To tighten its V-belt, a generator on a mower's deck is drawn backward by an M6 screw, and this part passes the screw's pull, up to 400 N, to the generator's two rear bolts. From the generator's axis and the deck's underside, those M8 bolts, with 8.4 mm square necks, stand 48 mm back and 48 mm to each side, the belt runs 18 mm down, and the screw leads to a fixed wall 165 mm back, through a hole 17 mm down; the generator moves 20 mm forward and 25 mm back from there. The space is a tunnel 144 mm wide and 33 mm deep, cooling air blows down within 38 mm of the axis, and a nut 6 mm thick sits on each of the facing surfaces. Output is 500 a year.

The pull has to go from one screw to two bolts without skewing the generator, so the part is a symmetrical yoke. It is 3 mm S235, laser-cut with one fold, then drilled and zinc-plated.

The flat plate lies against the deck's underside, 120 mm wide at the bolts and 44 mm at the rear. Two 8.8 mm square holes hold the bolts' necks, so the nuts can be tightened from above with nobody holding the heads. Its front edge is notched and stays 11 mm outside the air stream.

At the rear a 28 mm lug is folded down, with the screw's hole 17 mm below the deck. That is within 1 mm of the belt's own line, so tightening does not tip the generator. At the fold, 400 N on a 15.5 mm arm gives 6,200 / (44 x 3² / 6) = 94 MPa.

The lug stands 117 mm behind the axis. With the generator fully back, 11 mm still remain between the two nuts.

CAD program (CadQuery, mm):

```python
"""Belt tensioner."""

import math
import cadquery as cq

GENERATOR_BOLTS = [(x, y) for x in (-48, 48) for y in (-48, 48)]
YOKE_T, YOKE_W, YOKE_FRONT, YOKE_NOTCH, YOKE_REAR = 3, 120, -36, -56, -117  # from the generator's axis
YOKE_LUG_W = 44
YOKE_LUG_H = 28
TENSION_DROP = 17
CLEAR = {3: 3.4, 4: 4.5, 5: 5.5, 6: 6.6, 8: 9, 10: 11}
CUP_SQUARE = 8.4


def prism(points, low, amount):
    """Upright prism of a polygon; a third number rounds that corner."""
    body = cq.Workplane("XY", origin=(0, 0, low)).polyline([p[:2] for p in points]).close().extrude(amount)
    for px, py, r in (p for p in points if len(p) == 3):
        body = body.edges(cq.selectors.NearestToPointSelector((px, py, low + amount / 2))).fillet(r)
    return body


# A yoke on the generator's two rear bolts. A screw is fast in its lug; a nut behind the fixed wall draws it back, and one in front locks it; origin on the deck's underside and the generator's axis
x, y = GENERATOR_BOLTS[0]
arm = YOKE_W / 2 + y
bend = YOKE_REAR + 2 * YOKE_T
half = [(YOKE_FRONT, -y - arm, 4), (YOKE_FRONT, YOKE_W / 2, 6), (x - arm, YOKE_W / 2, 10), (YOKE_REAR + 5 * YOKE_T, YOKE_LUG_W / 2), (bend, YOKE_LUG_W / 2)]
plate = prism([(YOKE_NOTCH, 0, 20), *half, *[(u, -v, *r) for u, v, *r in half[::-1]]], -YOKE_T, YOKE_T)

# The lug, folded square downwards at an inside radius of YOKE_T
s = math.sqrt(0.5)
lug = (
    cq.Workplane("XZ")
    .moveTo(bend, 0)
    .threePointArc((bend - 2 * YOKE_T * s, -2 * YOKE_T * (1 - s)), (YOKE_REAR, -2 * YOKE_T))
    .lineTo(YOKE_REAR, -YOKE_LUG_H)
    .lineTo(YOKE_REAR + YOKE_T, -YOKE_LUG_H)
    .lineTo(YOKE_REAR + YOKE_T, -2 * YOKE_T)
    .threePointArc((bend - YOKE_T * s, -YOKE_T * (2 - s)), (bend, -YOKE_T))
    .close()
    .extrude(YOKE_LUG_W / 2, both=True)
)

cup_squares = (
    cq.Workplane("XY")
    .pushPoints(GENERATOR_BOLTS[:2])
    .rect(CUP_SQUARE + 0.4, CUP_SQUARE + 0.4)
    .extrude(YOKE_T, both=True)
)
screw_hole = (
    cq.Workplane("YZ", origin=(YOKE_REAR, 0, 0))
    .center(0, -TENSION_DROP)
    .circle(CLEAR[6] / 2)
    .extrude(YOKE_T)
)
yoke = plate.union(lug).cut(cup_squares).cut(screw_hole)

result = yoke
```
